The last part of a rotary switch's stack clamps the rings, steadies the shaft's rear end and holds two back-up stops.

Depths are from the rear face of the last ring, which is 57 mm across. Angles are seen from behind; 90° is up.

- Four M5 tie rods at radius 23, at 45° and every 90° from there, end 10 deep. Each takes a washer 1.2 thick, a nut 2.5 high and a cap that covers the last 4.6.
- A stop arm on the shaft turns between 0.4 and 2.4 deep and reaches 14 mm from the axis.
- Behind it turns a bush: a 14 mm flange up to 3.2, then 11.3 across up to 5.8. This part bears the 11.3.
- Two M3 × 5 screws at radius 12.7, at 22.5° and 157.5°, must stand in the arm's way.
- The arm can hit a screw with 1.2 N·m.

600 switches a year, indoors.

The rods want a thin rim close to the stack, while the arm needs room under the middle. A sheet with a drawn boss gives both. The blank is laser cut from 1.5 mm DC01, a soft drawing steel; the boss is pressed, then the holes are pierced and tapped. Zinc finishes it.

On the flat rim, sheet, washer and nut take 1.5 + 1.2 + 2.5 = 5.2 mm, which leaves the rod's last 4.6 free for the cap. The boss rises 4 mm. Its underside clears the bush's flange by 0.8, and its wall stays more than 1 mm outside the arm. The 11.6 bore gives the bush 0.3 play.

The M3 screws reach forward to 0.5 deep, across the arm's path. A hit puts 1.2 / 0.0127 = 94 N on one. With 2.6 mm from sheet to arm that is about 180 MPa in the thread's core. Six more holes at tapping size complete the circle.

The part in build123d (millimetres):

```python
"""Stop plate."""

from math import cos, radians, sin
from build123d import *

CORE = 57
TIE_RADIUS = 23
TIE_HOLE = 5.2
STOP_SHEET, STOP_BOSS, STOP_RADIUS, STOP_SCREW, STOP_BORE = 1.5, 4, 12.7, 3, 11.6
BOSS_WALL, INDEX_MARK = (15.6, 17), (5, 3, 0.3)
WAY = {n: 22.5 + 45 * n for n in range(1, 9)}  # angles of the eight small holes in the boss, by number
STOP_WAYS = (3, 8)
PITCH = {3: 0.5, 4: 0.7, 5: 0.8, 6: 1, 8: 1.25}


def polar(radius, angle):
    return radius * cos(radians(angle)), radius * sin(radians(angle))


def bent(points, thickness, radius):
    """Section of a bent strip: its middle line runs through points, radius is the inner one."""
    with BuildSketch() as section:
        with BuildLine():
            FilletPolyline(*points, radius=radius + thickness / 2)
        trace(line_width=thickness)
    return section.sketch


TIE_RODS = [polar(TIE_RADIUS, 45 + 90 * k) for k in range(4)]


def stop_plate_form(inner, outer):
    low, high = STOP_SHEET / 2, STOP_BOSS + STOP_SHEET / 2
    with BuildPart() as form:
        revolve(Plane.XZ * bent([(inner, high), (BOSS_WALL[0], high), (BOSS_WALL[1], low), (outer, low)], STOP_SHEET, 1), Axis.Z)
    return form.part


with BuildPart() as cover:
    add(stop_plate_form(STOP_BORE / 2, CORE / 2))
    with Locations(*TIE_RODS):
        Hole(TIE_HOLE / 2)
    with Locations(*[polar(STOP_RADIUS, WAY[n]) for n in STOP_WAYS]):
        Hole(STOP_SCREW / 2)  # M3
    with Locations(*[polar(STOP_RADIUS, WAY[n]) for n in WAY if n not in STOP_WAYS]):
        Hole((STOP_SCREW - PITCH[STOP_SCREW]) / 2)
    with Locations((0, -CORE / 2, STOP_SHEET)):
        Box(*INDEX_MARK, align=(Align.CENTER, Align.MIN, Align.MAX), mode=Mode.SUBTRACT)

result = cover.part
```
